A robot's wheel suspension pivots on a fixed axle of 24.96 mm diameter, pushed through a 4.76 mm steel web from outside. Something must stop it from sliding out or turning, and still let it be removed. The axle has a slot 5.0 wide right against the web's inner face, cut to a flat 8.5 from the axle's centre and open toward the rear. In bends and on side slopes the axle pulls outward with up to 0.5 kN. A driver reaches the web only from its outer side, and the chassis floor lies 29.6 below the axle's centre. The setting is a dry warehouse, and 800 pieces are needed a year.

A flat plate in the slot does both jobs: its faces stop the axle from sliding, and its straight edge on the flat stops it from turning. I cut it from 4.76 mm S235, which leaves 0.24 play in the 5.0 slot. The edge lies 8.7 from the axle's centre, 0.2 off the flat, so it goes in easily and still bites 3.8 deep. That overlap is 47 mm², so 500 N presses with only 11 MPa.

The plate is 38 x 24, and 19 below centre it clears the floor. Two M4 threads, 12 each side and 26 behind the axle's centre, take screws that come through the web from outside, where the driver is. No loose nut is needed inside.

It is laser-cut, tapped, tumbled to take off the burrs, and zinc-plated.

CAD program (CadQuery, mm):

```python
"""Keeper."""

import cadquery as cq

WEB_T = 4.76
PIN_D = 25
KEEPER_W, KEEPER_H, KEEPER_BITE, KEEPER_SCREWS = 38, 24, 4, [(-12, 26), (12, 26)]

low = PIN_D / 2 - KEEPER_BITE + 0.2
result = (
    cq.Workplane("XY")
    .center(0, low + KEEPER_H / 2)
    .rect(KEEPER_W, KEEPER_H)
    .extrude(WEB_T)
    .edges("|Z")
    .fillet(2)
    .cut(cq.Workplane("XY").pushPoints(KEEPER_SCREWS).circle(4 / 2).extrude(WEB_T))
)
```
